At a robot's elbow a sleeved bundle of cables, 53 mm in diameter, is led across a flat steel bracket and must be held down on it without being crushed. The bracket's face is 112 mm wide and 42 mm long in the direction of the cables. It has four holes for M6 screws, 84 mm apart across the cables and 22 mm apart along them, centred on the bundle.

The elbow swings through 270°, and the bundle bends and twists beside the bracket with each move. Its sleeve must not meet the edge of a screw. Spatter and dust reach the place. One is needed per robot, 300 a year.

A strap over the bundle with a foot on each side does this in one piece of sheet. I take 2 mm DC01, laser cut, folded at the feet and rolled over the top, so it needs no tool of its own.

The inside is 54 mm wide and 54 mm high. That leaves 0.5 mm all round the sleeve: the screws can be pulled tight on the feet without squeezing the cables. The price is that the strap guides the bundle and hardly grips it lengthways.

It is 40 mm long, nearly the whole face of the bracket, to spread the side load of the twisting bundle. The feet reach 53 mm from the middle and carry the four 6.6 mm holes. The screws stand outside the upright legs, away from the sleeve.

The inner edge at each end is rounded to a radius of 1 mm, up both legs and over the top. Left square, it would rub on the sleeve, 0.5 mm away, as this bends and twists, and could wear through to the cables. The rounding is ground on the flat blank before it is folded, and so runs on under the feet.

The free edge of the bracket, under the bundle, lies just as near the sleeve. I ask the bracket's designer to round that edge to 1 mm too.

The part in build123d (millimetres):

```python
"""Tail clamp."""

import math
from build123d import *

THREADS = {3: (0.5, 3.4, 6.5, 5.5, 2.5), 4: (0.7, 4.5, 8, 7, 3), 5: (0.8, 5.5, 10, 8.5, 4), 6: (1, 6.6, 11, 10, 5), 8: (1.25, 9, 15, 13, 6),
           10: (1.5, 11, 18, 16, 8), 12: (1.75, 13.5, 20, 18, 10), 16: (2, 17.5, 26, 24, 14), 20: (2.5, 22, 33, 30, 17), 24: (3, 26, 40, 36, 19)}
SHEET = 2  # thickness; the feet are bent at an inside radius of the same size
CLAMP_FOOT = 24
TAIL_D = 54
TAIL_CLAMP_LENGTH = 40
TAIL_CLAMP_PITCH = 22
EDGE_R = 1  # of the inner edge at each end, on which the sleeve rubs
WAYS = {"+x": ((0, 1, 0), (1, 0, 0)), "-x": ((0, 1, 0), (-1, 0, 0)), "+y": ((1, 0, 0), (0, 1, 0)), "-y": ((1, 0, 0), (0, -1, 0)), "+z": ((1, 0, 0), (0, 0, 1)), "-z": ((1, 0, 0), (0, 0, -1))}


def facing(way, x=0, y=0, z=0, turn=0):
    """The plane through a point that looks one way, turned about its normal."""
    return Plane(Plane((x, y, z), *WAYS[way]).location * Rot(0, 0, turn))


def corners_of(length, width):
    return [(sx * length / 2, sy * width / 2) for sx, sy in ((1, 1), (-1, 1), (-1, -1), (1, -1))]


def pair_of(pitch):
    return [(-pitch / 2, 0), (pitch / 2, 0)]


def joined(arcs):
    """The face inside arcs (start, middle, end) that straight lines join; its normal is +z."""
    edges = []
    for (a, middle, b), following in zip(arcs, arcs[1:] + arcs[:1]):
        if (a - b).length > 1e-6:
            edges.append(Edge.make_three_point_arc(a, middle, b))
        edges.append(Edge.make_line(b, following[0]))
    face = Face(Wire(edges))
    return face if face.normal_at().Z > 0 else -face


def rounded(points):
    """A polygon whose corners (x, y, radius) are rounded."""
    arcs = []
    for before, (x, y, *radius), after in zip(points[-1:] + points[:-1], points, points[1:] + points[:1]):
        at, r = Vector(x, y), radius[0] if radius else 0
        u, v = (Vector(*before[:2]) - at).normalized(), (Vector(*after[:2]) - at).normalized()
        half = math.radians(u.get_angle(v)) / 2
        arcs.append((at + u * (r / math.tan(half)), at + (u + v).normalized() * (r / math.sin(half) - r), at + v * (r / math.tan(half))) if r else (at, at, at))
    return joined(arcs)


def oblong(x0, x1, y0, y1, radius=0):
    return rounded([(x0, y0, radius), (x1, y0, radius), (x1, y1, radius), (x0, y1, radius)])


def prism(face, plane, start, end, mode=Mode.ADD):
    extrude(plane.offset(start) * face, end - start, dir=plane.z_dir, mode=mode)


def clamp_points(bore, pitch):
    across = bore + 2 * SHEET + CLAMP_FOOT + 2
    return corners_of(across, pitch) if pitch else pair_of(across)


def pierce(holes, thickness, plane=Plane.XY):
    for points, diameter in holes:
        with BuildSketch(plane) as pattern:
            with Locations(*points):
                Circle(diameter / 2)
        extrude(pattern.sketch, thickness, dir=plane.z_dir, mode=Mode.SUBTRACT)


def wall(plane, length, height, t):
    """A flange bent up at a radius of one thickness; the plane's origin is its outer corner, and x points inward."""
    with BuildSketch() as section:
        with BuildLine():
            RadiusArc((2 * t, 0), (0, 2 * t), 2 * t)
            Polyline((0, 2 * t), (0, height), (t, height), (t, 2 * t))
            RadiusArc((t, 2 * t), (2 * t, t), -t)
            Line((2 * t, t), (2 * t, 0))
        make_face()
    prism(section.face(), Plane(plane.origin, plane.x_dir, plane.x_dir.cross(plane.z_dir)), -length / 2, length / 2)


def saddle(bore, length, pitch):
    """A strap over the harness, with a foot on each side."""
    r, toe = bore / 2, bore / 2 + SHEET + CLAMP_FOOT
    with BuildSketch() as arch:
        with Locations((0, r)):
            Circle(r + SHEET)
            Circle(r, mode=Mode.SUBTRACT)
            Rectangle(2 * toe, bore, align=(Align.CENTER, Align.MAX), mode=Mode.SUBTRACT)
    prism(arch.face(), Plane.XZ, -length / 2, length / 2)
    for side in (-1, 1):
        wall(facing("+z", side * r, turn=90 - 90 * side), length, r, SHEET)
        prism(oblong(*sorted((side * (r + 2 * SHEET), side * toe)), -length / 2, length / 2), Plane.XY, 0, SHEET)
    pierce([(clamp_points(bore, pitch), THREADS[6][1])], SHEET)


with BuildPart() as clamp:
    saddle(TAIL_D, TAIL_CLAMP_LENGTH, TAIL_CLAMP_PITCH)
    inner = [e for end in clamp.faces().filter_by(Axis.Y) for e in end.edges() if all(abs(v.X) < TAIL_D / 2 + 0.01 for v in e.vertices())]
    fillet(ShapeList(inner), EDGE_R)  # runs on round the bends and under the feet

result = clamp.part
```
